The tilting shell around a drone's zoom camera. Datum: where tilt and roll axes cross; x toward the tilt motor, y backward.
- Camera block 36 × 42 mm (x, z), from y = −23 to 30 mm, with M2 threads in its underside at y = −14 and 20 mm. It enters from the front.
- The motor's output face is at x = 28 mm: 28 mm across, four M2 threads on a 20 mm circle, wires through the middle. Its screws can only be driven from the far side.
- A 6 × 13 × 5 mm bearing sits at x = −28 mm.
- The rim of the yoke's cup round the motor has a notch, radius 19.5 to 22 mm and x = 30 to 33.5 mm, for a stop 8 mm wide that points forward.
- A front cover closes it at y = −25 mm, with four 2.2 mm thread-forming screws at x and z = ±22 mm.
- It swings 90° each way in a yoke with inner faces at x = ±29.5 and y = 45 mm. On the bearing's side the yoke has a 26 mm hole on the tilt axis, open until the bearing's pin is fitted.
- A hard landing puts 26 N on it.

Most of this shape is inside and faces five ways, so I sinter it in PA12, with side walls of 1.6 mm and a back of 2 mm. Along the rounded back edges the wall thins to 1.1 mm, still thick enough to sinter.

The shell is 56 mm square, which leaves 1.5 mm to each side of the yoke. Its back is at y = 33 mm with edges rounded to 3.5 mm. They swing at about 42 mm radius and miss the yoke's back by 3 mm.

On the motor side a 3 mm pad takes the four screws, and a shallow rim centres it on the output. An 8 mm hole lets the wires in. To reach those screws, the opposite wall has four 4.6 mm holes in line with them, around the bearing. They cut 1 mm into its boss and leave 1.2 mm round the seat; 26 N over 13 × 5 mm is 0.4 MPa, which that carries easily. The screws and key go straight through.

Sintered holes come out small, so the bearing's seat is bored to 13.02 mm afterwards.

Two pads under the camera block carry its M2 screws, with heads sunk into the floor. Bosses in the front corners take the cover's screws. The stop lug is printed on.

The part in CadQuery (millimetres):

```python
"""Camera housing."""

import cadquery as cq

CLEAR = {2: 2.4, 2.5: 2.9, 3: 3.4}  # clearance holes
PILOT = {2.2: 1.7, 2.9: 2.3}  # holes for thread-forming screws
RING_PLAY = 0.02  # bearing rings are set in retaining compound
OUTPUT_D = 28
OUTPUT_PCD = 20
IDLER_BEARING = (6, 13, 5)  # 686
CUP_D = 44
CUP_BORE = 39
RIM_D, RIM_H, RIM_PLAY = 31.5, 1, 0.4  # centres a link on a drive's output
HARNESS_HOLE = 8
M2_SEAT = (4.4, 2.2)
STOP_LUG = (8, 3, 4.5)
PITCH_STOP_AT = 180
KEY_HOLE = 4.6  # the pitch drive's screws go straight in through these
CAMERA_W, CAMERA_FRONT, CAMERA_BACK, CAMERA_R, CAMERA_WALL, CAMERA_PAD = 56, -25, 33, 4, 1.6, 3
BEZEL_SCREW = 22
BLOCK_H = 42
BLOCK_SCREWS = (-14, 20)

IDLER_SEAT_R = (IDLER_BEARING[1] + RING_PLAY) / 2


def output_seat(link, output, thick):
    """A boss, centring rim and holes on the link that a drive turns; z = 0 is the drive's output face."""
    recess = cq.Solid.makeCone(
        OUTPUT_D / 2 + RIM_PLAY,
        (OUTPUT_D + RIM_PLAY) / 2,
        RIM_H,
        pnt=output.plane.toWorldCoords((0, 0, -RIM_H)),
        dir=output.plane.zDir,
    )
    boss = output.workplane(offset=-RIM_H).circle(RIM_D / 2).extrude(thick + RIM_H).cut(cq.Workplane(obj=recess))
    return (
        link.union(boss)
        .cut(output.circle(HARNESS_HOLE / 2).extrude(thick))
        .cut(output.polarArray(OUTPUT_PCD / 2, 45, 360, 4).circle(CLEAR[2] / 2).extrude(thick))
    )


def stop_lug(output, angle):
    """A lug on the link that a drive turns; z = 0 is the drive's output face."""
    width, thick, height = STOP_LUG
    return (
        output.transformed(rotate=(0, 0, angle))
        .center((CUP_D + CUP_BORE) / 4, 0)
        .rect(thick, width)
        .extrude(-height)
    )


half, length = CAMERA_W / 2, CAMERA_BACK - CAMERA_FRONT
front = cq.Workplane("XZ", origin=(0, CAMERA_FRONT, 0))
bottom = cq.Workplane("XY", origin=(0, 0, -half))
drive_side = cq.Workplane(cq.Plane((half, 0, 0), (0, 1, 0), (-1, 0, 0)))
idler_side = cq.Workplane(cq.Plane((-half, 0, 0), (0, 1, 0), (1, 0, 0)))

housing = (
    front.rect(CAMERA_W, CAMERA_W)
    .extrude(-length)
    .edges("|Y")
    .fillet(CAMERA_R)
    .edges(">Y")
    .fillet(CAMERA_R - 0.5)
)
cavity = (
    front.rect(CAMERA_W - 2 * CAMERA_WALL, CAMERA_W - 2 * CAMERA_WALL)
    .extrude(CAMERA_WALL + 0.4 - length)
    .edges("|Y")
    .fillet(CAMERA_R - CAMERA_WALL)
)
housing = housing.cut(cavity)

# corner bosses for the bezel's screws
bosses = (
    front.rarray(2 * (BEZEL_SCREW + 0.8), 2 * (BEZEL_SCREW + 0.8), 2, 2)
    .rect(8, 8)
    .extrude(-9)
    .edges("|Y")
    .fillet(2.4)
)
pilots = front.rarray(2 * BEZEL_SCREW, 2 * BEZEL_SCREW, 2, 2).circle(PILOT[2.2] / 2).extrude(-9)
housing = housing.union(bosses.cut(pilots))

block_screws = [(0, y) for y in BLOCK_SCREWS]
housing = (
    housing.union(bottom.workplane(offset=1).pushPoints(block_screws).rect(20, 8).extrude(half - BLOCK_H / 2 - 1))
    .cut(bottom.pushPoints(block_screws).circle(CLEAR[2] / 2).extrude(half))
    .cut(bottom.pushPoints(block_screws).circle(M2_SEAT[0] / 2).extrude(M2_SEAT[1]))
)

housing = output_seat(housing, drive_side, CAMERA_PAD).union(stop_lug(drive_side, PITCH_STOP_AT))

housing = (
    housing.union(idler_side.circle(IDLER_BEARING[1] / 2 + 2.2).extrude(IDLER_BEARING[2] + 1.2))
    .cut(idler_side.circle(IDLER_SEAT_R).extrude(IDLER_BEARING[2]))
    .cut(idler_side.circle(IDLER_BEARING[1] / 2 - 0.8).extrude(2 * IDLER_BEARING[2]))
    .cut(idler_side.polarArray(OUTPUT_PCD / 2, 45, 360, 4).circle(KEY_HOLE / 2).extrude(2 * IDLER_BEARING[2]))
)

result = housing
```
